One winding of a starter's solenoid ends at the motor terminal. Its wire comes out of the plastic cap beside that terminal and needs something to be joined to.

- Terminal: an M8 copper stud. The part lies on a flat plastic pad round the stud, under an M8 nut, 13 mm across flats.
- Wire: enamelled copper, 0.9 mm, leaving the cap 17.5 mm from the stud's centre. It is soldered after the nut is tightened.
- Current: up to 35 A at 24 V, for less than a second at each start. The motor's own current doesn't pass through the part.
- Room: nothing may reach farther than 30 mm from the solenoid's axis, and the stud stands 15 mm from that axis.
- Splash and salt, -40 to 120 °C.
- 50,000 a year.

A flat solder tag does the job. Brass C260 is stiff enough to sit under a nut and blanks cleanly from strip; the tin coat takes solder and slows corrosion.

It is 1 mm thick. The ring end is 16 mm wide with an 8.4 mm hole, so the 13 mm nut bears on metal all round. From there it narrows to a tongue 6 mm wide, with a 2 mm eye 15 mm from the stud's centre. There the wire can be hooked in and soldered outside the nut's corners, and the narrow tongue draws less heat from the joint than a full-width one would.

Beside the eye 4 mm² of brass is left, so 35 A makes about 9 A/mm², which is harmless for under a second.

The tongue ends 18 mm from the stud. Turned partly along the cap's edge, it stays within the 30 mm. All corners are rounded.

The model, in CadQuery:

```python
"""Coil tag."""

import cadquery as cq

TAG_L = 15
TAG_T = 1

# corners (u, v, radius)
TAG_SHAPE = [(-8, -8, 7), (5, -8, 5), (9, -3, 2), (TAG_L + 3, -3, 2), (TAG_L + 3, 3, 2), (9, 3, 2), (5, 8, 5), (-8, 8, 7)]
shape = TAG_SHAPE
bore = 8.4
reach = TAG_L

tag = cq.Workplane("XY").polyline([p[:2] for p in shape]).close().extrude(TAG_T)
for u, v, radius in shape:
    corner = cq.selectors.NearestToPointSelector((u, v, TAG_T / 2))
    tag = tag.edges("|Z").edges(corner).fillet(radius)

tag = (
    tag.faces(">Z")
    .workplane(origin=(0, 0, 0))
    .hole(bore)
    .pushPoints([(reach, 0)])
    .hole(2)
)

result = tag
```
